- Job: one of two side plates at a tilting mast's pivot. This one holds an end of the stop pin and keeps the mast's foot from sliding out sideways.
- Datum: pivot axis; y to the rear, z up.
- A 12 mm sleeve passes through at the pivot, and must turn and slide freely.
- Stop pin, 8 mm, at (-19.3, -16.7).
- Carrier: a 30 mm thick steel block. Its front runs from (20, 0) through (28, -10) to (33, -36), and its level top ends at (33, 0). From there a 30 mm square tube slopes down at 34° to the rear.
- Load: someone pushes the mast against its stop with 100 N at 340 mm; this end of the pin takes 1 kN.
- Within hand's reach; 150 a year.

This is a flat plate with two holes, so it is laser-cut from 5 mm S235 and welded to the side of block and tube. The pin bears on it with 1,000 / (8 × 5) = 25 MPa.

The pivot hole is 12.5 mm, which lets the 12 mm sleeve turn and slide. A 15 mm radius round it leaves 8.75 mm of steel. The pin hole is 8.1 mm, and the plate's nose runs forward and down round it, with about 4.7 mm left at the thinnest place.

To the rear the outline follows the sloping tube, 5 mm inside its upper edge and 5 to 7 mm inside its lower one. That leaves a ledge for a fillet weld and spreads the load over block and tube. The plate is tumbled, since hands reach the edges when they set the mast.

The part in CadQuery (millimetres):

```python
"""Plain lug, drawn flat about the pivot's axis, z: x is the brief's y, and y is its z. Only KNEE and PIVOT are measured from the whole product's origin."""

import math
import cadquery as cq


def sin(angle):
    return math.sin(math.radians(angle))


def cos(angle):
    return math.cos(math.radians(angle))


def tan(angle):
    return math.tan(math.radians(angle))


def polar(radius, angle, centre=(0, 0)):
    return centre[0] + radius * cos(angle), centre[1] + radius * sin(angle)


ARM = 30
SLOPE = 34
KNEE = (-345, 1024)
ARM_FROM = 20
PIVOT = (-378, 1024)
LEAN = 20
SWING = 21  # to the mast's stops, each way from its middle setting
LUG_T = 5
LUG_R = 15
LUG_LAP = 22
LUG_DROP = 26
LUG_NOSE = 55
LUG_NOSE_R = 9
MAST_D = 30
PIN_D, PIN_DROP = 8, 17  # stops the foot's heel when the mast stands upright
PIN_AT = polar(-PIN_DROP, 90 + LEAN - SWING, polar(-(MAST_D + PIN_D) / 2, LEAN - SWING))
SLEEVE_D = 12


def rounded(corners, thick):
    """A plate through (x, y) or (x, y, radius) corners."""
    plate = cq.Workplane("XY").polyline([c[:2] for c in corners]).close().extrude(thick)
    for x, y, radius in (c for c in corners if len(c) == 3):
        plate = plate.edges(cq.selectors.NearestToPointSelector((x, y, thick / 2))).fillet(radius)
    return plate


def on_arm(along, under=0):
    """A place, from the pivot, so far down the sloping tube from the end of the block's level top (KNEE), and so far under the tube's upper face."""
    y, z = polar(under, 270 - SLOPE, polar(along, -SLOPE, KNEE))
    return y - PIVOT[0], z - PIVOT[1]


end, brow = ARM_FROM + LUG_LAP, polar(LUG_R, 90 + LUG_NOSE)
nose = brow[0] - (brow[1] + LUG_DROP) / tan(LUG_NOSE), -LUG_DROP, LUG_NOSE_R
hole = SLEEVE_D + 0.5

lug = (
    rounded(
        [(0, 0), brow, nose, (31, -LUG_DROP), (*on_arm(end, ARM - 5), 3), (*on_arm(end, 5), 3), on_arm(-2, 5), (20, -2)],
        LUG_T,
    )
    .union(cq.Workplane("XY").circle(LUG_R).extrude(LUG_T))
    .faces(">Z")
    .workplane(origin=(0, 0, 0))
    .pushPoints([(0, 0)])
    .hole(hole)
    .pushPoints([PIN_AT])
    .hole(PIN_D + 0.1)
)

result = lug
```
